This plate closes the centre of a three-jaw gripper's face and keeps chips off the wedge behind it. It lies on the floor of a round housing recess, 31.5 across and 1 deep, with three M2.5 countersunk screws (heads 4.7 across) at radius 12, at 30, 150 and 270°. Fingers sit in a plane 2 mm above that floor and must not touch the plate. An 11 mm tube comes up through the centre to 1.5 above the floor, and tapers from the floor's level to 10.2 at its end. The jaws, at 90, 210 and 330°, close until their raised pads reach radius 15.3, and their lower noses pass 0.2 beneath the floor's level. It carries no working load; 600 are needed a year, for 5 to 90 °C.

A flat cover with no load suits sheet: 304 stainless, laser-cut, with its screw holes drilled and countersunk in a jig. At 1.5 mm thick its face ends level with the tube and 0.5 below the fingers. It also gives the 5 mm countersinks their 1.15 mm depth.

The outline is a 31 mm circle, which drops into the recess with 0.25 all round. A full circle would reach radius 15.5 and meet the closing pads at 15.3, so three flats at 14.7 face the jaws and leave 0.6. The inner ends of the jaws' noses stay covered, because they run underneath. The slots in the noses, which hold the wedge's hooks, do not: with the jaws fully open their mouths reach radius 15.7, so 1.0 of each lies bare beyond its flat and chips can get to the hooks. The closing pads leave no room to move the flats out that far, so for work among chips purge air guards the hooks. A fitting replaces the plug in the M5 purge port in the housing's side, and air at 0.5 to 1 bar fills the wedge's room and blows out beneath the plate's edge, across the bare mouths. It has to flow for as long as chips are about; without it the plate alone doesn't keep them off the hooks.

The centre hole is 11.2, only 0.1 a side round the tube at the floor's level, to keep dirt out; the tube's taper widens the gap to 0.5 at the outer face. The outer edge is broken by 0.2.

CAD program (build123d, mm):

```python
"""Top plate. Origin in its outer face; +z points into the recess, whose floor lies at z = 1.5."""

from math import cos, radians, sin, tan
from build123d import *

JAW_ANGLES = (90, 210, 330)
SIDE_ANGLES = (270, 30, 150)  # the screws, midway between the jaws
EDGE = 0.2  # chamfer on the outer edge
PLATE_D, PLATE_FLAT_R, PLATE_HOLE_D = 31, 14.7, 11.2
PLATE_T = 1.5
PLATE_SCREW_R, PLATE_SINK_D, PLATE_CLEAR_D = 12, 5, 2.7
DRILL_POINT = tan(radians(20))  # height of a 140 degree point for each mm of radius


def polar(radius, angle, z=0):
    return (radius * cos(radians(angle)), radius * sin(radians(angle)), z)


def turned(profile):
    """A solid of revolution about z from (radius, z) corners."""
    with BuildPart() as body:
        with BuildSketch(Plane.XZ):
            with BuildLine():
                Polyline(*profile, close=True)
            make_face()
        revolve(axis=Axis.Z)
    return body.part


def hole(*steps, mouth=0.0, point=True):
    """The room of a hole along +z: (diameter, depth) steps, a chamfered mouth and the drill's point."""
    first = steps[0][0] / 2
    profile, top = [(0, 0), (first + mouth, 0)] if mouth else [(0, 0)], mouth
    for diameter, depth in steps:
        profile += [(diameter / 2, top), (diameter / 2, depth)]
        top = depth
    return turned(profile + [(0, top + point * steps[-1][0] / 2 * DRILL_POINT)])


with BuildPart() as plate:
    with BuildSketch():
        Circle(PLATE_D / 2)
        with PolarLocations(PLATE_FLAT_R, 3, JAW_ANGLES[0]):
            Rectangle(PLATE_D, PLATE_D / 2, align=(Align.MIN, Align.CENTER), mode=Mode.SUBTRACT)
        Circle(PLATE_HOLE_D / 2, mode=Mode.SUBTRACT)
    extrude(amount=PLATE_T)
    chamfer(plate.faces().sort_by(Axis.Z)[0].outer_wire().edges(), EDGE)
    with Locations(*[polar(PLATE_SCREW_R, angle) for angle in SIDE_ANGLES]):
        add(hole((PLATE_CLEAR_D, PLATE_T), mouth=(PLATE_SINK_D - PLATE_CLEAR_D) / 2, point=False), mode=Mode.SUBTRACT)

result = plate.part
```
